Design the floor of a small stage camera head's base; we need 300 a year. Positions are x, y from the pan axis, in mm.

Steel walls 1.5 thick surround it, with inner faces at y = ±76.5 and x = +68. Each has two notches, 13 wide, centred 28 either side of the middle. A removable panel closes the left at x = -68.

The head may hang from a closed M10 nut in the centre, 15 in diameter below its 20 mm flange. Under the floor lies a stiff clamp plate with M4 threads at x = ±16 and ±40, y = ±66.5. A 100 N push 245 above the floor gives 24.5 N m.

It also carries feet on M3 screws at (±56, ±66), a power supply with M3 threads at x = 18 and 58, y = -49.5 and 24.5, a cable clip at (-16, 48), and M4 earth points at (-52, 25) and (-26, 30). Indoor use.

The floor must join the walls, pass a hanging load to them and carry the electrics. I cut it from 1.5 mm DC01, the walls' own thickness and a steel that welds to them. It stays flat, so the laser does nearly all of it.

The body is 135.8 x 152.8 mm, 0.1 mm short of each wall. Six tabs, 12.8 mm wide, enter the 13 mm notches and place the walls for welding: two each at front, rear and right. The left edge has none, because that panel comes off. The corners are cut by 3 mm, which at the right clears the walls' bends.

The 24.5 N m would bend thin sheet round a single bolt. The eight 4.5 mm holes therefore tie the clamp plate down along the front and rear edges, 10 mm from the welds. The centre hole is 15.2 mm for the nut.

Feet and clip get 4.2 mm holes for self-clinching nuts, and the earth points 4 mm holes for pressed studs. Wall and floor are powder coated together after welding. Nuts and studs are pressed into the bare steel before that, and their threads are masked, as is a 10 mm circle round each earth stud: powder there would insulate the earth.

The part in CadQuery (millimetres):

```python
"""Floor plate."""

import cadquery as cq

SHEET = 1.5
M3_CLEAR = 3.4
M4_CLEAR = 4.5
CLINCH_HOLE, STUD_HOLE = 4.2, 4  # every M3 thread in thin sheet is a self-clinching nut
TRAY_X = 69.5
TRAY_Y = 78
TAB_AT = 28
TAB_W = 12.8
FEET = [(x, y) for x in (-56, 56) for y in (-66, 66)]
RIG_SCREWS = [(x, y) for x in (-40, -16, 16, 40) for y in (-66.5, 66.5)]
CAP_D = 15
MAINS_EARTH = (-52, 25)
FLOOR_EARTH = (-26, 30)
MAINS_CLIP_AT = (-16, 48)
SUPPLY_AT = (38, -12.5)
SUPPLY_HOLES = (74, 40)
PILOT_PLAY = 0.2
SIDES = (-1, 1)
SUPPLY_SCREWS = [(SUPPLY_AT[0] + x * SUPPLY_HOLES[1] / 2, SUPPLY_AT[1] + y * SUPPLY_HOLES[0] / 2) for x in SIDES for y in SIDES]

inner_x, inner_y = TRAY_X - SHEET, TRAY_Y - SHEET
end_tabs = (
    cq.Workplane("XY")
    .pushPoints([(-TAB_AT, 0), (TAB_AT, 0)])
    .rect(TAB_W, 2 * TRAY_Y)
    .extrude(SHEET)
)
side_tabs = (
    cq.Workplane("XY")
    .pushPoints([(inner_x, -TAB_AT), (inner_x, TAB_AT)])
    .rect(2 * SHEET, TAB_W)
    .extrude(SHEET)
)
floor = (
    cq.Workplane("XY")
    .rect(2 * inner_x - PILOT_PLAY, 2 * inner_y - PILOT_PLAY)
    .extrude(SHEET)
    .edges("|Z")
    .chamfer(2 * SHEET)
    .union(end_tabs)
    .union(side_tabs)
)
floor = (
    floor.faces(">Z")
    .workplane(origin=(0, 0, SHEET))
    .pushPoints([(0, 0)])
    .hole(CAP_D + PILOT_PLAY)
    .pushPoints([*FEET, MAINS_CLIP_AT])
    .hole(CLINCH_HOLE)
    .pushPoints(SUPPLY_SCREWS)
    .hole(M3_CLEAR)
    .pushPoints([MAINS_EARTH, FLOOR_EARTH])
    .hole(STUD_HOLE)
    .pushPoints(RIG_SCREWS)
    .hole(M4_CLEAR)
)

result = floor
```
